A 60 mm joint pin in a log grapple must neither turn in its jaw nor walk out. It ends 32 mm beyond the face of a jaw plate, and this part holds that end to the plate. An M16 × 100 socket-head bolt crosses the pin 16 mm from the plate's face, with a lock nut 24 mm across flats and 19.6 mm high. The greased bush drags on the pin with up to about 1.2 kNm, taking 410 kN, friction of 0.1 and a 30 mm radius. Logs scrape past, and fitters must be able to undo the bolt in the field. The jaw's pin holes are finished in line after assembly. 900 a year.

The part is a ring turned from S355, 88 mm outside and 32 mm long, so the pin ends flush with it. It is welded to the jaw plate and bored to 60 mm with the welded jaw.

Two notches, 32 mm wide, are milled on opposite sides. They give the bolt's head and the nut flat seats 72 mm apart, with room for the nut's 27.7 mm corners, and their flanks shield the lower 5 mm of both. The bolt is long enough to pass right through the nut.

Under each notch 6 mm of wall remains. The drag of 1.2 kNm puts 20 kN on each side of the bolt, which presses on that wall with 20,000 / (16 × 6) = 208 MPa. The cross hole is 16.5 mm.

CAD program (build123d, mm):

```python
"""Pin collar."""

from math import radians, tan
from build123d import *

PIN_D = 60
LEAD_IN = 1
PIN_COLLAR_D = 88
COLLAR_L = 32
NOTCH_W = 32
NOTCH_WALL = 6
BOLT_HOLE = 16.5


def turn(profile, mode=Mode.ADD):
    """Revolves (diameter, z) corners about Z in the part that is being built."""
    revolve(Face(Wire.make_polygon([(d / 2, 0, z) for d, z in profile])), Axis.Z, mode=mode)


def tube_profile(d, bore, length, edge=LEAD_IN):
    return [(bore + 2 * edge, 0), (d - 2 * edge, 0), (d, edge), (d, length - edge), (d - 2 * edge, length), (bore + 2 * edge, length), (bore, length - edge), (bore, edge)]


def drill(at, along, d, depth, point=0):
    """A hole in the part that is being built; point is the angle of the drill's tip."""
    tip = d / 2 / tan(radians(point / 2)) if point else 0
    section = Face(Wire.make_polygon([(0, 0, 0), (d / 2, 0, 0), (d / 2, 0, depth), (0, 0, depth + tip)]))
    add(Plane(at, z_dir=along) * Solid.revolve(section, 360, Axis.Z), mode=Mode.SUBTRACT)


d = PIN_COLLAR_D
bore = PIN_D

with BuildPart() as collar:
    turn(tube_profile(d, bore, COLLAR_L))
    with PolarLocations(bore / 2 + NOTCH_WALL, 2, start_angle=90):
        Box(d, NOTCH_W, COLLAR_L, align=(Align.MIN, Align.CENTER, Align.MIN), mode=Mode.SUBTRACT)
    drill((0, d / 2, COLLAR_L / 2), (0, -1, 0), BOLT_HOLE, d)

result = collar.part
```
